- The face of a robot's head: frames a tablet and holds small devices round it. Origin: the screen's middle, on the glass; z toward the viewer.
- Tablet: 245 x 149 x 7.5 mm, 470 g, lit area 217 x 136, lens at x = -117. An angled plug stands 8 mm out of its right end. Keys in its upper edge at x = -88, -72 and -60: staff must reach them, visitors must not.
- Microphone strip, 100 x 5.6 x 3 mm, above the screen, hearing at x = ±15 and ±45.
- Camera below the screen: 16 x 14 x 10 mm, lens barrel 12 mm.
- A lid closes the back at z = -11 and presses the tablet forward through foam. Behind the lower camera it is hollow, down to z = -23.8.
- A camera housing sits on the upper edge, at y = 85.
- Visitors push with up to 25 N. In full view.
- 60 a year.

Pockets at several depths, side holes and a thin rim all meet in one visible part. PA12 printing forms them together, and black paint finishes it.

The frame is 259 x 170 mm and 13 mm deep. Its 246 x 150 mm pocket leaves the tablet 0.5 mm all round, behind a 2 mm bezel. The window flares toward the viewer, so the edge does not hide the picture from the side.

The plug needs length only at mid-height. I add a lug there, out to x = 142, and repeat it on the left for symmetry. The lower camera likewise gets a small chin.

The upper rim is 10 mm wide, enough for the microphone pocket with four 1.5 mm ports. Three 2.5 mm holes through the top let staff press the keys with a pin.

Six holes for M3 inserts open to the rear, each with 3 mm of wall to the tablet pocket, so no screw shows.

The model, in build123d:

```python
"""Head frame."""

from build123d import *

BELOW = (Align.CENTER, Align.CENTER, Align.MAX)
INSERT_LENGTH = {3: 5, 4: 6}  # brass heat-set inserts, in holes of d + 1


def both_sides(*points):
    """Each point and its mirror image in x."""
    return [(side * x, *rest) for x, *rest in points for side in (-1, 1)]


LIT, TABLET = (217, 136), (245, 149, 7.5)  # a 10.1 inch tablet
TABLET_CAMERA_X = -117
TABLET_KEYS, TABLET_KEY, KEY_PINHOLE = (-88, -72, -60), (10, 2.4, 0.5), 2.5  # power and volume, in its upper edge
FRAME, FRAME_CORNER, FRAME_FRONT, FRAME_REAR = (259, 170), 10, 2, -11
LUG_REACH, LUG_ROOT, LUG_TIP, LUG_DISH_X, LUG_DISH = 142, 53, 34, 133, (26, 10, 0.7)
CHIN_ROOT, CHIN_TIP, CHIN_DROP = 45, 30, 21
CHIN_CAMERA_Y, CHIN_CAMERA, CHIN_LENS, CHIN_SEAT = -94, (16, 14, 10), 12, -3
FRAME_SCREWS = both_sides((105, 80), (105, -80), (38, -80))
MIC_Y = 79.8
MIC_BAR = (100, 5.6, 3)
MIC_PORT = 1.5
MIC_PORTS = both_sides((15, 0), (45, 0))


def head_outline(inset=0.0):
    """The frame seen from the front, with its two lugs and its chin."""
    (w, h), root = FRAME, FRAME[0] / 2
    with BuildSketch() as outline:
        RectangleRounded(w, h, FRAME_CORNER)
        for side in (-1, 1):
            lug = [(side * x, y) for x, y in ((root, -LUG_ROOT / 2), (LUG_REACH, -LUG_TIP / 2), (LUG_REACH, LUG_TIP / 2), (root, LUG_ROOT / 2))]
            Polygon(*lug[::side], align=None)
        Polygon((-CHIN_ROOT / 2, -h / 2), (-CHIN_TIP / 2, -h / 2 - CHIN_DROP), (CHIN_TIP / 2, -h / 2 - CHIN_DROP), (CHIN_ROOT / 2, -h / 2), align=None)
        fillet([v for v in outline.vertices() if abs(v.Y) < LUG_ROOT or abs(v.X) < CHIN_ROOT], 4)
        if inset:
            offset(amount=-inset)
    return outline.sketch


def cut_holes(places, diameter, depth):
    """Flat-bottomed holes that run into the work along each place's -z."""
    with Locations(*places):
        Cylinder(diameter / 2, depth, align=BELOW, mode=Mode.SUBTRACT)


def cut_through(points, diameter):
    """Holes along z."""
    with Locations(*[tuple(p)[:2] for p in points]):
        Cylinder(diameter / 2, 2400, mode=Mode.SUBTRACT)


def cut_insert_holes(places, size, spare=1.5):
    cut_holes(places, size + 1, INSERT_LENGTH[size] + spare)


def facing(direction, *points):
    """A place at each point, with its z along the direction."""
    return [Plane(point, z_dir=direction).location for point in points]


def level(points, z, up=1):
    """A place at each (x, y) on a level, with its z up or down."""
    return [Location((*tuple(p)[:2], z), (0 if up > 0 else 180, 0, 0)) for p in points]


with BuildPart() as frame:
    with BuildSketch(Plane.XY.offset(FRAME_REAR)):
        add(head_outline())
    extrude(amount=FRAME_FRONT - FRAME_REAR)
    fillet(frame.edges().group_by(Axis.Z)[-1], 2.5)
    with BuildSketch():  # the tablet's pocket, and room for its plug in the right lug; the left one is hollowed to match
        RectangleRounded(TABLET[0] + 1, TABLET[1] + 1, 8)
        RectangleRounded(2 * LUG_REACH - 6, LUG_TIP - 6, 3)
    extrude(amount=FRAME_REAR, mode=Mode.SUBTRACT)
    for z, margin in ((-0.5, 2), (FRAME_FRONT + 0.5, 6)):  # the window opens toward the viewer
        with BuildSketch(Plane.XY.offset(z)):
            RectangleRounded(LIT[0] + margin, LIT[1] + margin, margin / 2 + 0.5)
    loft(mode=Mode.SUBTRACT)
    cut_through([(TABLET_CAMERA_X, 0)], 6)
    with BuildSketch():  # room for the tablet's keys, and the pocket of the microphones
        with Locations(*[(x, TABLET[1] / 2) for x in TABLET_KEYS]):
            Rectangle(TABLET_KEY[0] + 4, 4)
        with Locations((0, MIC_Y)):
            RectangleRounded(MIC_BAR[0] + 0.6, MIC_BAR[1] + 0.6, 1)
    extrude(amount=FRAME_REAR, mode=Mode.SUBTRACT)
    cut_holes(facing((0, 1, 0), *[(x, FRAME[1] / 2, -TABLET[2] / 2) for x in TABLET_KEYS]), KEY_PINHOLE, (FRAME[1] - TABLET[1]) / 2)  # staff reach the keys with a pin
    cut_through([(x, y + MIC_Y) for x, y in MIC_PORTS], MIC_PORT)
    with BuildSketch(Plane.XY.offset(FRAME_FRONT)):
        with Locations(*both_sides((LUG_DISH_X, 0))):
            SlotOverall(*LUG_DISH[:2], rotation=90)
    extrude(amount=-LUG_DISH[2], mode=Mode.SUBTRACT)
    with Locations((0, CHIN_CAMERA_Y, CHIN_SEAT)):
        Box(CHIN_CAMERA[0] + 0.6, CHIN_CAMERA[1] + 0.6, 20, align=BELOW, mode=Mode.SUBTRACT)
    with Locations((0, CHIN_CAMERA_Y, FRAME_FRONT)):
        CounterSinkHole(CHIN_LENS / 2 + 0.2, CHIN_LENS / 2 + 2, counter_sink_angle=100)
    cut_insert_holes(level(FRAME_SCREWS, FRAME_REAR, -1), 3, 2.5)

result = frame.part
```
